A tension rod on a drum screws into this part, which sits on a claw and draws it along. Distances are from the end where the rod enters.

- Rod: #12-24 thread, 5.44 mm outside before plating, pointed to 3.44 mm. Its tip may arrive 1.4 mm off centre and must still find the thread.
- In use the tip stands 24 mm in. It must be free to go at least 12 mm further as the head stretches.
- Claw: a groove of 4.25 mm radius supports the part from 24 to 41 mm. The part is joined there.
- Pull: 900 N. At least 6.35 mm of thread must engage.
- In plain view, in damp rooms.
- Yearly need: 30,000.

The groove sets the outside at 8.5 mm. The part is turned from S235 bar, which welds readily to the claw, and is 46 mm long, so it covers the whole seat and 5 mm more.

Only the first 12 mm is tapped. Behind that the bore opens to 5.9 mm and runs out of the far end, so the rod can go on without meeting a stop. A short thread is also quicker to tap and easy to plug while the nickel goes on.

The mouth is countersunk to 6.3 mm. With a 3.44 mm point on the rod it catches a tip (6.3 - 3.44) / 2 = 1.43 mm off centre. About 11.6 mm of thread is left to engage.

Just behind the thread the tube has 26.8 mm² of steel, which carries 900 N at 34 MPa. Toward the rod the outside tapers to 7.7 mm over 16 mm.

The model, in CadQuery:

```python
"""Threaded barrel."""

from math import radians, tan
import cadquery as cq

THREAD = 5.486
BARREL_SINK = 6.3
BARREL_D, BARREL_BORE, BARREL_LONG = 8.5, 5.9, 46
BARREL_NOSE, BARREL_TAPER, BARREL_TAPPED = 7.7, 16, 12

cone = (BARREL_BORE - THREAD) / 2 * tan(radians(31))

barrel = (
    cq.Workplane("XZ")
    .polyline([
        (THREAD / 2, (BARREL_SINK - THREAD) / 2),
        (BARREL_SINK / 2, 0),
        (BARREL_NOSE / 2, 0),
        (BARREL_D / 2, BARREL_TAPER),
        (BARREL_D / 2, BARREL_LONG),
        (BARREL_BORE / 2, BARREL_LONG),
        (BARREL_BORE / 2, BARREL_TAPPED + cone),
        (THREAD / 2, BARREL_TAPPED),
    ])
    .close()
    .revolve(360, (0, 0, 0), (0, 1, 0))
)

result = barrel
```
